Please design the toothed half of a crawler track's front wheel; a plain half shares its axle. x runs along the axle from the belt's middle. The belt is 100 mm wide, 5 mm thick and 840 mm long, with 8 mm holes every 42 mm along its middle, and the axles stand 273 mm apart. The axle is fixed, stainless, 12 mm in diameter. A side plate stands at x = -51, and the plain half begins at x = 3. The wheel guides the belt by its holes and carries 160 N at 60 rpm, in salt water with sand, with no care between dives. Nothing may stand out beyond the belt's outer face. Ten wheels a year.

Two straight runs use 546 mm of belt, so 294 mm wrap the wheels: seven pitches, hence seven lugs. The pitch diameter is 294 / π = 93.6 mm; less one belt thickness, the face is 88.6 mm.

Acetal runs wet on stainless without a bush. On a 12.1 mm bore, 160 N press with only 160 / (12 x 53) = 0.25 MPa. The wheel is turned, and the gaps between the lugs are then milled.

The lugs are 5 mm wide and 4.8 mm high, so they end 0.2 mm under the belt's face. Their tips taper to 3 mm, to find an 8 mm hole that arrives a little out of place. Root fillets lie below the belt's seat.

The belt rests on three lands about 4 mm wide. Grooves 6 mm deep between them take the sand. A short 24 mm hub faces the side plate, with 0.2 mm of play, and the 0.5 mm to the plain half leaves room for wet acetal to swell.

CAD program (CadQuery, mm):

```python
"""Idler wheel. The program's z is the brief's x: along the axle, from the belt's middle."""

from math import hypot, pi
import cadquery as cq

EDGE = 0.5
HUB_EDGE = 0.3
BELT_W = 100
BELT_T = 5
CLEAT_PITCH = 42
LUGS = 7
PITCH_R = LUGS * CLEAT_PITCH / (2 * pi)
WHEEL_D = round(2 * PITCH_R - BELT_T, 1)
AXLE_D = 12
WHEEL_X = 50.8
WHEEL_HUB = 24
WHEEL_BORE = AXLE_D + 0.1
LUG_W, LUG_TIP, LUG_D, LUG_FLANK_D, LUG_FILLET = 5, 3, 98.2, 96.2, 1.6
LAND, MIDDLE_LAND, RELIEF_D = 4, -26, WHEEL_D - 12
RELIEFS = [(RELIEF_D, LAND - BELT_W / 2, MIDDLE_LAND - LAND / 2), (RELIEF_D, MIDDLE_LAND + LAND / 2, -LUG_W / 2 - LAND)]


def half_section():
    """The (diameter, z) corners that the wheel is revolved from."""
    hub = [
        (WHEEL_HUB - 2 * HUB_EDGE, -WHEEL_X),
        (WHEEL_HUB, -WHEEL_X + HUB_EDGE),
        (WHEEL_HUB, -BELT_W / 2),
    ]
    drum = [(WHEEL_D - 2 * EDGE, -BELT_W / 2), (WHEEL_D, -BELT_W / 2 + EDGE)]
    for d, start, end in RELIEFS:
        drum += [(WHEEL_D, start), (d, start), (d, end), (WHEEL_D, end)]
    drum += [(WHEEL_D, -LUG_W / 2)]
    rim = [
        (LUG_FLANK_D, -LUG_W / 2),
        (LUG_D, -LUG_TIP / 2),
        (LUG_D, LUG_TIP / 2),
        (LUG_FLANK_D, LUG_W / 2),
    ]
    bore = [
        (WHEEL_BORE + 2 * EDGE, LUG_W / 2),
        (WHEEL_BORE, LUG_W / 2 - EDGE),
        (WHEEL_BORE, -WHEEL_X + EDGE),
        (WHEEL_BORE + 2 * EDGE, -WHEEL_X),
    ]
    return hub + drum + rim + bore


def lug_body():
    """The lugs' fillets lie under the face that carries the belt."""
    root = WHEEL_D / 2 - LUG_FILLET
    flank = [(root - 1, LUG_W / 2), (LUG_FLANK_D / 2, LUG_W / 2), (LUG_D / 2, LUG_TIP / 2)]
    top = cq.Workplane("XY", origin=(0, 0, LUG_W / 2))
    lug = top.polyline([(x, -y) for x, y in flank] + flank[::-1]).close().extrude(-LUG_W - EDGE)
    body = top.circle(root).extrude(-LUG_W - EDGE)
    for k in range(LUGS):
        body = body.union(lug.rotate((0, 0, 0), (0, 0, 1), k * 360 / LUGS))
    return (
        body.edges("|Z")
        .filter(lambda e: abs(hypot(e.Center().x, e.Center().y) - root) < 0.01)
        .fillet(LUG_FILLET)
    )


wheel = (
    cq.Workplane("XZ")
    .polyline([(d / 2, z) for d, z in half_section()])
    .close()
    .revolve(360, (0, 0, 0), (0, 1, 0))
)
gaps = (
    cq.Workplane("XY", origin=(0, 0, LUG_W / 2))
    .circle(LUG_D)
    .extrude(-LUG_W - EDGE)
    .cut(lug_body())
)

result = wheel.cut(gaps)
```
